Two toothed discs side by side drive each track of a small indoor robot, and this is the one next to the motor, which takes the torque from the hub. The hub is 10 mm across with a flat 4.2 mm from its axis, and three M3 hexagon spacers on a 21 mm circle lead to the partner disc. The track is of nylon links at 8 mm pitch, with round knuckles 3.4 mm across and a gap 4.75 mm wide along its inner edge, centred within 1 mm of the disc; one turn must move it 160 mm. At stall the motor gives 0.76 N m and the track pulls 30 N, perhaps all on one tooth. We need 4,000 a year.

160 mm a turn at 8 mm pitch means 20 teeth. I laser-cut them from 1.9 mm 5052, which runs freely in the 4.75 mm gap. A blanking die would be hard to pay back on 4,000 a year.

The knuckles' centres lie at 25.6 mm radius, so the roots go to 23.8 mm, with 1.7 mm fillets that match the knuckle. The tips reach 27.5 mm. The flanks lean 7°, within the friction angle of nylon on aluminium, so a pulled knuckle doesn't climb out. With all 30 N at the very tip, the 2.7 mm root sees 30 x 3.7 / 2.3 = 48 MPa.

The bore is the hub's shape with 0.15 mm of play: 10.15 mm across with a flat, which passes the torque without a key. Three 3.2 mm holes take the spacers' screws. Windows between them save weight, and a 2.5 mm hole lines the teeth up with the partner's.

The model, in CadQuery:

```python
"""Inner sprocket disc."""

import math
import cadquery as cq

SHEET = 1.9  # the stock gauge nearest to 2
M3_CLOSE = 3.2
PITCH = 8
WINDOW_R = 1
MARK_D, MARK_R = 2.5, 16.5  # the hole that lines up a pair of discs
TEETH, TIP_R, ROOT_R, TIP_W = 20, 27.5, 23.8, 1.8
FLANK_ANGLE = 7  # within the friction angle of nylon on aluminium, so that a pulled knuckle stays in its gap
ROOT_W = TIP_W + 2 * (TIP_R - ROOT_R) * math.tan(math.radians(FLANK_ANGLE))
PITCH_R = PITCH / 2 / math.sin(math.pi / TEETH)
SPROCKET_PCD = 21
SPROCKET_WINDOW = (12, 19, 66)
HUB_D = 10
HUB_FLAT = 4.2
HUB_PLAY = 0.15


def polar(r, degrees):
    return r * math.cos(math.radians(degrees)), r * math.sin(math.radians(degrees))


def window_body(inner, outer, angle):
    """One curved window, about the x axis."""
    return (
        cq.Workplane("XY")
        .moveTo(*polar(inner, -angle / 2))
        .lineTo(*polar(outer, -angle / 2))
        .threePointArc((outer, 0), polar(outer, angle / 2))
        .lineTo(*polar(inner, angle / 2))
        .threePointArc((inner, 0), polar(inner, -angle / 2))
        .close()
        .extrude(SHEET)
        .edges("|Z")
        .fillet(WINDOW_R)
    )


def disc_openings(window, pcd):
    """Three windows, three screw holes on the spokes, and the locating hole."""
    one = window_body(*window)
    openings = cq.Workplane("XY").polarArray(pcd / 2, 0, 360, 3).circle(M3_CLOSE / 2).extrude(SHEET)
    openings = openings.union(cq.Workplane("XY").center(MARK_R, 0).circle(MARK_D / 2).extrude(SHEET))
    for angle in (60, 180, 300):
        openings = openings.union(one.rotate((0, 0, 0), (0, 0, 1), angle))
    return openings


def sprocket_corners():
    """The toothed outline as (x, y, radius); a tooth stands on the x axis."""
    flank = [(ROOT_R, -ROOT_W / 2, 1.7), (TIP_R, -TIP_W / 2, 0.7), (TIP_R, TIP_W / 2, 0.7), (ROOT_R, ROOT_W / 2, 1.7)]
    return [(*polar(r, k * 360 / TEETH + math.degrees(side / r)), radius) for k in range(TEETH) for r, side, radius in flank]


def axis_distance(edge):
    return math.hypot(edge.Center().x, edge.Center().y)


outline = sprocket_corners()
bore_r = (HUB_D + HUB_PLAY) / 2
flat_x = -HUB_FLAT - HUB_PLAY / 2
flat_y = math.sqrt(bore_r**2 - flat_x**2)
bore = (
    cq.Workplane("XY")
    .moveTo(flat_x, -flat_y)
    .threePointArc((bore_r, 0), (flat_x, flat_y))
    .close()
    .extrude(SHEET)
)

disc = (
    cq.Workplane("XY")
    .polyline([(x, y) for x, y, _ in outline])
    .close()
    .extrude(SHEET)
    .edges("|Z")
    .filter(lambda e: axis_distance(e) > PITCH_R)
    .fillet(outline[1][2])
    .edges("|Z")
    .filter(lambda e: axis_distance(e) < ROOT_R + 0.01)
    .fillet(outline[0][2])
    .cut(disc_openings(SPROCKET_WINDOW, SPROCKET_PCD))
    .cut(bore)
)

result = disc
```
